A small high-speed spindle has its two bearings preloaded by a wave washer. This part presses on the washer and closes the top of the bearing sleeve.

Heights count from the upper bearing's top face. The washer, 17 × 21 mm, gives 60 N when squeezed to 0.5 mm. The sleeve's bore is 21 mm, with an M22 × 1 thread from 5 to 9.5 mm, where the sleeve ends. Two M3 screws come in through the sleeve's wall at 3 mm to fix the setting. A 14.5 mm collar turns at 18,000 rpm through the middle. A pulley's flange turns with it, 12.5 mm up.

There is no shoulder to screw against: the fitter sets the height, and it must stay there. He has a flat key and works from above, before the pulley goes on. The 12 mm shaft already stands up through the middle, so the key is forked to straddle it. Fine chips land on it. 60 a year.

Because nothing stops this nut, it needs a plain part that can be locked without harm to the thread. Its lower 4.6 mm is a 20.8 mm pilot. The pilot fits the sleeve's 21 mm bore, presses on the washer, and takes the two M3 screws at 3 mm.

Above it an M22 × 1 thread engages nearly all of the sleeve's 4.5 mm. With 1 mm of pitch, a quarter turn moves the nut by 0.25 mm, fine enough to set 0.5 mm at the washer.

The nut ends at 11.5 mm, 1 mm under the turning flange. It stands 2 mm above the sleeve, and a slot across its top, 2.5 mm wide and 1.5 mm deep, takes the flat key. The 15.5 mm bore leaves 0.5 mm around the collar, which keeps most chips out without rubbing.

It is turned from stainless 303, threaded, parted and chamfered, then slotted on the mill.

CAD program (FreeCAD, mm):

```python
"""Quill nut. The quill is the bearing sleeve; the upper bearing's top face lies at z = 62.5."""

import FreeCAD as App
import Part
from FreeCAD import Vector

QUILL_Z = (16, 72)
QUILL_FLANGE_D = 32
SPINDLE_BEARING_W = 5
SPINDLE_BEARING_Z = (18, 57.5)  # undersides of the lower and the upper bearing
COLLAR_D = 14.5
QUILL_NUT_D, QUILL_NUT_PILOT, WAVE_T = 22, 20.8, 0.5
STACK_TOP_Z = SPINDLE_BEARING_Z[1] + SPINDLE_BEARING_W


def turned(*profile):
    """A body of revolution about z through (diameter, z)."""
    points = [Vector(d / 2, 0, z) for d, z in profile]
    face = Part.Face(Part.makePolygon(points + points[:1]))
    return face.revolve(Vector(0, 0, 0), Vector(0, 0, 1), 360)


bottom, top = STACK_TOP_Z + WAVE_T, QUILL_Z[1]
nut = turned((COLLAR_D + 1, bottom), (QUILL_NUT_PILOT, bottom), (QUILL_NUT_PILOT, top - 4.4), (QUILL_NUT_D, top - 3.8), (QUILL_NUT_D, top + 1.4),
             (QUILL_NUT_PILOT, top + 2), (COLLAR_D + 1, top + 2))
nut = nut.cut(Part.makeBox(QUILL_FLANGE_D, 2.5, 1.5, Vector(-QUILL_FLANGE_D / 2, -2.5 / 2, top + 0.5)))  # for a flat key

result = nut
Part.show(result)
```
